Turning a ring at a telescope's eyepiece must move a lens slide along the sight line. One part turns that rotation into travel. Positions are along the sight line from the tilt axis.

- Inside it: a fixed tube, 20 mm outside diameter, with a lengthwise slot 2.58 mm wide. A shoulder on the tube ends at 22 mm.
- Around it: a brass sleeve that turns, with 0.16 mm of end play, threaded 26 × 1.5 mm inside, up to 45 mm.
- A steel pin, 2.5 mm diameter, goes from this part through the slot into the slide, and keeps both from turning. It travels from 27 to 41 mm.
- Finger force only, but no binding and no loose feel from −20 to 50 °C.
- 2,500 a year, greased once for life.

A plain threaded ring fits between tube and sleeve. The sleeve is brass, so I make the ring of 303 stainless: unlike metals do not gall on a thread that is greased only once.

The pin's travel sets the length. With 4 mm on each side of the pin the ring reaches from 23 to 45 mm at the ends of its stroke, which uses the thread to its end and stays 1 mm off the shoulder. Those 8 mm hold about four full turns of thread between the chamfers, enough to keep it from rocking if the thread fits closely.

The bore is 20.06 mm. It clears the tube by 0.03 mm a side, so a close thread guides the ring and the tube does not fight it. The wall is 3 mm, and a reamed hole of 2.48 mm through it grips the pin. Chamfers of 0.9 mm at both ends start the thread.

At the common 6H/6g fit the play of the thread would be up to 0.38 mm on the diameter, so 0.22 mm along the axis, or 53° of dead turn: a loose feel. So I have each ring's thread finished to its own sleeve, with 0.01 to 0.02 mm of axial play, and the two stay a pair. That leaves at most 5° of dead turn in the thread, and at −20 °C the brass takes up only 0.002 mm of the play, so the thread stays free.

The sleeve's end play of 0.16 mm adds another 38°, which no fit of the thread can cure. I ask the sleeve's designer for a shim at its eyepiece end, about 0.15 mm thick and chosen at assembly, to bring it down to 0.01 to 0.02 mm as well. Then at most 11° of dead turn is left in all, even at 50 °C. At −20 °C the aluminium tube shrinks 0.005 mm more than the sleeve, so the sleeve still turns freely.

The model, in build123d:

```python
"""Focus nut."""

from math import radians, sin, tan
from typing import NamedTuple
from build123d import *

FOCUS_Y = 34
EX = Vector(1, 0, 0)


def outline(*corners):
    """A face through corners (u, v); a third number rounds the corner, or chamfers it if negative."""
    points, edges, ends = [Vector(*c[:2]) for c in corners], [], []
    for k, corner in enumerate(corners):
        at, size = points[k], corner[2] if len(corner) > 2 else 0
        back, on = (points[k - 1] - at).normalized(), (points[(k + 1) % len(points)] - at).normalized()
        half = radians(back.get_angle(on)) / 2
        reach = size / tan(half) if size > 0 else -size
        ends.append((at + back * reach, at + on * reach, at + (back + on).normalized() * (size / sin(half) - size) if size > 0 else None))
    for k, (start, end, middle) in enumerate(ends):
        if middle is not None:
            edges.append(Edge.make_three_point_arc(start, middle, end))
        elif (end - start).length > 1e-6:
            edges.append(Edge.make_line(start, end))
        if ((following := ends[(k + 1) % len(ends)][0]) - end).length > 1e-6:
            edges.append(Edge.make_line(end, following))
    return upward(Face(Wire(edges)))


def upward(face):
    return face if face.normal_at().Z > 0 else Face(Wire([edge.reversed() for edge in reversed(face.outer_wire().order_edges())]))


def revolved(*corners):
    """Corners (diameter, z) revolved about z."""
    return Solid.revolve(Plane.XZ.location * outline(*[(d / 2, *rest) for d, *rest in corners]), 360, Axis.Z)


def turned(*corners, at=Location(), mode=Mode.ADD):
    add(at * revolved(*corners), mode=mode)


def aimed(at, way):
    return Plane(origin=at, z_dir=way).location


class Bore(NamedTuple):
    """A drilled hole, as deep as its full diameter goes."""
    at: tuple
    way: Vector
    d: float
    depth: float
    tap: float = 0
    tap_depth: float = 0
    sink: float = 0
    ream: bool = False
    pitch: float = 0


def drill(holes):
    cuts = []
    for h in holes:
        mouth = [(h.sink + 1, -0.5), (h.d, (h.sink - h.d) / 2)] if h.sink else [(h.tap or h.d, -0.5)]
        thread = [(h.tap, h.tap_depth), (h.d, h.tap_depth)] if h.tap else []
        cuts.append(aimed(h.at, h.way) * revolved((0, -0.5), *mouth, *thread, (h.d, h.depth + 0.3 * h.d * h.ream), (0, h.depth + 0.3 * h.d)))
    add(cuts, mode=Mode.SUBTRACT)


FOCUS_PIN_D = 2.5
FOCUS_NUT_HOLES = [Bore((13, 0, FOCUS_Y), -EX, FOCUS_PIN_D - 0.02, 4, ream=True)]

with BuildPart() as nut:  # its thread is finished to its own sleeve, with 0.01 to 0.02 of axial play, and the two stay a pair
    turned((20.06, FOCUS_Y - 4, -0.3), (26, FOCUS_Y - 4, -0.9), (26, FOCUS_Y + 4, -0.9), (20.06, FOCUS_Y + 4, -0.3))
    drill(FOCUS_NUT_HOLES)

result = nut.part
```
